- Holds two folding propeller blades on top of a drone's motor.
- Datum: the flat top of the motor's bell, on its axis.
- The 2 mm shaft rises 3.6 above that face. Two M1.6 threads, 2.2 deep, lie 12 apart across the axis.
- Each blade has an eye 6.6 in diameter and 2.0 thick with a 3.6 bore, and turns about one of those threads.
- The blades must swing freely at least 90° either way for stowing, and must not strike each other's roots.
- At 10,600 rpm each blade (0.7 g, centre 34 out) pulls outward with 29 N and lifts 0.5 N. The motor gives up to 12 mN m.
- Customers take it off to change blades.
- Needed: 400,000 a year, four to an aircraft.

The blades must stay free while the hub is screwed tight. Two hollow posts therefore stand on the bell, 2.2 mm high against eyes of 2.0 mm: the screws clamp the posts and the eyes keep 0.2 mm of play. At 3.4 mm diameter, each post sees 29 / (3.4 x 2) = 4.3 MPa from its blade, low for PA6, which is also tough enough for repeated refitting.

A 1.8 mm plate joins the posts and keeps the blades from lifting off. Between them a web 4.4 mm wide and 10 long stands on the bell; it stops each blade after about 108°, beyond the 90° asked for. A 2.08 mm bore centres the hub on the shaft, which matters for balance.

The outline is the same after half a turn, also for balance. Posts, web and holes all point along the axis, so the hub is injection moulded with the parting under its plate.

CAD program (CadQuery, mm):

```python
"""Hub."""

import cadquery as cq

SHAFT_D = 2
PIVOT_R = 6
HUB_UNDER = 2.2
HUB_TOP = 4
HUB_POST = 3.4
HUB_WEB = (4.4, 10)

pivots = [(-PIVOT_R, 0), (PIVOT_R, 0)]

hub = (
    cq.Workplane("XY", origin=(0, 0, HUB_UNDER))
    .slot2D(2 * PIVOT_R + 5.6, 5.6)
    .extrude(HUB_TOP - HUB_UNDER)
    .union(
        cq.Workplane("XY", origin=(0, 0, HUB_UNDER))
        .slot2D(HUB_WEB[1] + 1, HUB_WEB[0] + 1, 90)
        .extrude(HUB_TOP - HUB_UNDER)
    )
    .faces(">Z")
    .edges()
    .chamfer(0.4)
)

under = (
    cq.Workplane("XY")
    .slot2D(HUB_WEB[1], HUB_WEB[0], 90)
    .extrude(HUB_UNDER)
)
posts = cq.Workplane("XY").pushPoints(pivots).circle(HUB_POST / 2).extrude(HUB_UNDER)
hub = hub.union(under).union(posts)

holes = (
    cq.Workplane("XY")
    .circle(SHAFT_D / 2 + 0.04)
    .pushPoints(pivots)
    .circle(0.9)
    .pushPoints([(0, -3), (0, 3)])
    .circle(1)
    .extrude(HUB_TOP)
)

result = hub.cut(holes)
```
